A motor's power lead leaves through a flat on top of its aluminium housing, and the exit must keep out oil mist and coolant splash. Design the seal.

- Lead: 7 mm round jacket, rising square to the flat, then free to bend any way. A pull on it presses the 9.8 mm flange of its ferrule, which lies flush in the flat, up against the seal.
- A steel plate, 21 x 12 x 2 mm with a 9 mm hole in the middle, presses the seal down.
- Two M2.5 screws, 7.5 mm either side of the lead, run in steel spacers 4 mm across and 3 mm long. The plate stops on these spacers. The threads go right through the housing's wall, and the screws are glued into them with threadlocker.
- The lead must not chafe on the plate's edge.
- Housing up to 100 degrees C.
- 2,000 motors a year, one lead each.

Oil and 100 degrees C point to nitrile rubber, compression moulded in a simple tool.

The block follows the plate's 21 x 12 mm outline and is 3.8 mm high. The plate stops on the 3 mm spacers, so every seal is squeezed by 0.8 mm, about a fifth, however hard the screws are turned. The squeezed rubber closes on the lead, on the spacers and on the housing at once. It can't close the way down inside the spacers, past the screws; the glue in their threads does that.

The bore for the lead is 6.65 mm and the spacer holes are 3.8 mm, each 5% under what it takes, so they seal before the plate presses. About 2.3 mm of rubber stands between them.

A nose 8.8 mm across and 2.4 mm high rises through the plate's 9 mm hole and ends above the plate. It keeps rubber between the jacket and the steel edge when the lead bends. One degree of taper on the block and its nose helps them out of the mould.

The model, in CadQuery:

```python
"""Power outlet."""

import cadquery as cq

POWER_LEAD_D = 7
OUTLET_W, OUTLET_L, OUTLET_H, OUTLET_R, OUTLET_SCREW_X = 21, 12, 3.8, 2, 7.5
OUTLET_GRIP = 0.05
OUTLET_DRAFT = 1
SPACER = (2.7, 4, 3)  # bore, outside, length
OUTLET_NOSE_D, OUTLET_NOSE_H = 8.8, 2.4  # keeps the lead off the edge of the plate
OUTLET_SCREWS = [(-OUTLET_SCREW_X, 0), (OUTLET_SCREW_X, 0)]

lead_d = POWER_LEAD_D

outline = cq.Sketch().rect(OUTLET_W, OUTLET_L).vertices().fillet(OUTLET_R)
nose = (
    cq.Workplane("XY")
    .workplane(offset=OUTLET_H)
    .circle(OUTLET_NOSE_D / 2)
    .extrude(OUTLET_NOSE_H, taper=OUTLET_DRAFT)
)

block = (
    cq.Workplane("XY")
    .placeSketch(outline)
    .extrude(OUTLET_H, taper=OUTLET_DRAFT)
    .union(nose)
    .faces(">Z")
    .workplane(origin=(0, 0, 0))
    .hole(lead_d * (1 - OUTLET_GRIP))
    .pushPoints(OUTLET_SCREWS)
    .hole(SPACER[1] * (1 - OUTLET_GRIP))
)

result = block
```
